Small idle rollers steady a 1 kg dancing robot before and behind its two driven wheels.

- Runs on a fixed steel pin, 2 mm in diameter, whose axis lies 6 mm above the table. The front pair's pins lie 0.3 mm higher, and those rollers must stay clear in normal running.
- Sits between two cheeks 7.5 mm apart, in a floor slot 13.6 mm long.
- Load: about 1.3 N in normal running. When a push on the screen lifts the driven wheels, two rollers carry the whole 10 N.
- Speed: 0.19 m/s, about 300 rpm.
- When the robot turns on the spot, the roller is dragged sideways and must slide without marking the table or catching.
- Dust and crumbs; no upkeep.
- Quantity: 200,000 a year.

This roller has to slide as well as roll, so a rubber tread is wrong. I take bare acetal, which is slippery on a table and also runs on a steel pin without a bush. At 5 N the bore sees 5/(2 x 7) = 0.36 MPa.

The pin's height fixes the diameter at 12 mm. The tread is a barrel, 0.7 mm lower in radius at its ends, so that no edge digs in when it is dragged sideways. It is 7 mm wide, which leaves 0.25 mm to each cheek. The bore is 2.2 mm, with 0.2 mm of play, and runs the full width to keep the roller upright.

Solid, it would have almost 5 mm of plastic to cool, and would shrink out of round. So both sides are cored to a 2 mm web between rim and hub. It parts at the crown, so both hollows draw straight out. That puts the mould's seam on the line that touches the table, where flash could scratch it, so the rollers must be tumbled until no ridge can be felt.

The model, in FreeCAD:

```python
"""Roller, drawn lying on its side: z runs along the pin, and the origin is the roller's middle, not the table."""

import FreeCAD as App
import Part
from FreeCAD import Vector

ROLLER_D = 12
ROLLER_W = 7
ROLLER_PIN = 2
RUN = 0.2  # play of moulded bores on steel


def make_roller():
    r, w, bore = ROLLER_D / 2, ROLLER_W / 2, (ROLLER_PIN + RUN) / 2
    barrel = Part.Arc(Vector(r - 0.7, 0, -w), Vector(r, 0, 0), Vector(r - 0.7, 0, w))  # a barrel, which skids when the robot turns
    points = [(r - 0.7, w), (r - 2, w), (r - 2.1, 1), (bore + 1.2, 1), (bore + 1.1, w), (bore, w), (bore, -w),
              (bore + 1.1, -w), (bore + 1.2, -1), (r - 2.1, -1), (r - 2, -w), (r - 0.7, -w)]
    sides = Part.makePolygon([Vector(x, 0, z) for x, z in points])
    profile = Part.Face(Part.Wire([barrel.toShape()] + sides.Edges))
    return profile.revolve(Vector(0, 0, 0), Vector(0, 0, 1), 360)


result = make_roller()
Part.show(result)
```
